Each of two AA cells in a toy's battery case ends on one of these contacts. One touches a cell's plus nub; the other carries a coil spring for the minus end. The same part must do both. Heights are from the cell's axis.
- Slot in the case: 10.92 mm wide, 0.5 mm thick, floor at −6.4 mm, open at the top; the cover's inner face is at +7.6 mm.
- Plastic lips beside the slot stand 1.8 mm off its back wall to block a reversed cell. The shortest nub is 1 mm.
- Spring: 4.1 mm inside, soldered on, pressing with about 4 N.
- A lead or a fuse leg is soldered on above +4 mm, through a notch 8 mm wide in the wall behind.
- Current: 0.3 A, 1 A stalled.
- 100,000 a year.

A 1 mm nub gets only to 0.8 mm from the back wall, because the lips stop the cell's shoulder at 1.8 mm. Flat 0.5 mm strip would miss it by 0.3 mm. An embossed pip 0.5 mm high brings the face to 1.0 mm, so the shortest nub still touches. The pip's base is 4 mm across and also centres the 4.1 mm spring, so one part serves both ends.

The piece is blanked from 0.5 mm brass strip, which solders well, and nickel plated. Its body is 11 mm wide, 0.08 mm more than the slot, and grips by its edges.

A tail 3.4 mm wide rises to +7.3 mm, 0.3 mm under the cover, which keeps the contact from climbing out. A 1.5 mm eye in the tail takes the lead for soldering.

CAD program (build123d, mm):

```python
"""End contact. Y is up, from 0.6 mm above the cell's axis; Z = 0 is the face on the slot's back wall."""

from build123d import *

BOARD = 2
DIE_R = 0.5  # upper corners of the body
CELL_Z = -0.6
STRIP = 0.5
CONTACT_W = 11
CONTACT_FOOT = -7
CONTACT_TOP = 4
CONTACT_TAIL_W, CONTACT_TAIL_H, CONTACT_EYE = 3.4, 2.7, 1.5  # the cover holds each contact down by its tail
PIP_D, PIP_H = 3, 0.5  # an emboss that centres a spring or meets a cell's nub
FOOT = (Align.CENTER, Align.CENTER, Align.MIN)


def both_sides(half):
    """The corners of an outline that is symmetric about X = 0, from those of its right half."""
    return [*half, *[(-x, y, r) for x, y, r in reversed(half)]]


def outline(corners, plane=Plane.XY):
    """A face from its corners (x, y, radius)."""
    with BuildSketch(plane) as sketch:
        Polygon(*[c[:2] for c in corners], align=None)
        for x, y, radius in corners:
            if radius:
                fillet(sketch.vertices().sort_by_distance((x, y, 0))[0], radius)
    if sketch.sketch.faces()[0].normal_at().dot(plane.z_dir) < 0:
        return outline(corners[::-1], plane)
    return sketch.sketch


def die_cut(corners, holes=(), slots=(), thickness=BOARD):
    with BuildPart() as part:
        with BuildSketch():
            add(outline(corners))
            for at, diameter in holes:
                with Locations(at):
                    Circle(diameter / 2, mode=Mode.SUBTRACT)
            for cut in slots:
                add(outline(cut), mode=Mode.SUBTRACT)
        extrude(amount=thickness)
    return part.part


CONTACT_TAIL = [(CONTACT_TAIL_W / 2, CONTACT_TOP - 0.6, 0.3), (CONTACT_TAIL_W / 2, CONTACT_TOP + CONTACT_TAIL_H, 1)]
CONTACT_OUTLINE = both_sides([(CONTACT_W / 2, CONTACT_FOOT, 0.8), (CONTACT_W / 2, CONTACT_TOP - 0.6, DIE_R), *CONTACT_TAIL])
EYE_Z = CONTACT_TOP + CONTACT_TAIL_H - CONTACT_TAIL_W / 2
CONTACT_HOLES = [((0, EYE_Z), CONTACT_EYE)]
CONTACT_PIPS = [(0, CELL_Z)]
corners = CONTACT_OUTLINE
pips = CONTACT_PIPS

with BuildPart() as part:
    add(die_cut(corners, CONTACT_HOLES, thickness=STRIP))
    for z, mode in ((STRIP, Mode.ADD), (0, Mode.SUBTRACT)):
        with Locations(*[(*at, z) for at in pips]):
            Cone(PIP_D / 2 + PIP_H, PIP_D / 2, PIP_H, align=FOOT, mode=mode)

result = part.part
```
